- Carries a camera ahead of a quadcopter's nose, on rubber mounts, so that the thin shell takes no load.
- Datum: the craft's centre, on the lower plate's top face; u forward, v left.
- Four rubber mounts, 10 mm across, with M3 studs pointing aft. Their rear faces lie at u = 75, at v = ±14 and z = 10 and 30.
- Lower plate: two holes for M3 screws from below, at u = 64, v = ±6.
- Room: the upper plate's front edge is at u = 68.5, from z = 25 to 28. On the lower plate, keep ahead of u = 50 and within v = ±24.
- Camera and bracket: up to 195 g, taken at the camera's centre, u = 137. Hard landing: 33 g, so 63 N downward.
- 1,200 needed a year.

The mounts need an upright face and the plate a flat foot, so one bend in sheet does it. The upright has to pass ahead of the upper plate, which leaves 6.5 mm for sheet and nuts; the upper studs pass just above that plate.

I use 2 mm aluminium 5052-H32, laser-cut and bent to an inner radius of 2.1 mm. It is 44 mm wide and 36 mm high, with a 17 mm foot pointing aft.

The hard landing sets the thickness: 63 N × 63 mm over 25 mm³ at the lower mount holes is about 160 MPa, against a yield of about 190. At 1.5 mm it would be about 285 MPa.

The foot has two 4.2 mm holes for clinch nuts, since no spanner reaches there once the upper plate is on. Tipping forward about the bend pulls roughly 300 N on each. The upright has four 3.4 mm holes for the studs.

CAD program (CadQuery, mm):

```python
"""Bulkhead. A bent angle behind the nose wall; the origin is its outer corner."""

import cadquery as cq

M3_CLEAR = 3.4
TUBE = 25
ARM_Z = 114.5
ARM_BOTTOM = ARM_Z - TUBE / 2
BRACKET_Z = 121
MOUNTS = [(v, BRACKET_Z + z) for v in (-14, 14) for z in (-9, 11)]
MOUNT_L = 8
MOUNT_FACE = 83
BULKHEAD_T, BULKHEAD_W, BULKHEAD_H, BULKHEAD_FOOT, BULKHEAD_BEND, BULKHEAD_CORNER = 2, 44, 36, 17, 2.1, 3
BULKHEAD_U = MOUNT_FACE - MOUNT_L
BULKHEAD_BOLTS, CLINCH_HOLE = ((64, -6), (64, 6)), 4.2

angle = (
    cq.Workplane("XZ")
    .polyline([(0, 0), (0, BULKHEAD_H), (-BULKHEAD_T, BULKHEAD_H), (-BULKHEAD_T, BULKHEAD_T), (-BULKHEAD_FOOT, BULKHEAD_T), (-BULKHEAD_FOOT, 0)])
    .close()
    .extrude(BULKHEAD_W / 2, both=True)
    .edges(cq.selectors.NearestToPointSelector((0, 0, 0)))
    .fillet(BULKHEAD_BEND + BULKHEAD_T)
    .edges(cq.selectors.NearestToPointSelector((-BULKHEAD_T, 0, BULKHEAD_T)))
    .fillet(BULKHEAD_BEND)
    .edges("(|X and >Z) or (|Z and <X)")
    .fillet(BULKHEAD_CORNER)
)
angle = (
    angle.copyWorkplane(cq.Workplane("XY", origin=(0, 0, BULKHEAD_T)))
    .pushPoints([(u - BULKHEAD_U, v) for u, v in BULKHEAD_BOLTS])
    .hole(CLINCH_HOLE, BULKHEAD_T)
)
angle = (
    angle.copyWorkplane(cq.Workplane("YZ"))
    .pushPoints([(v, z - ARM_BOTTOM) for v, z in MOUNTS])
    .hole(M3_CLEAR, BULKHEAD_T)
)

result = angle
```
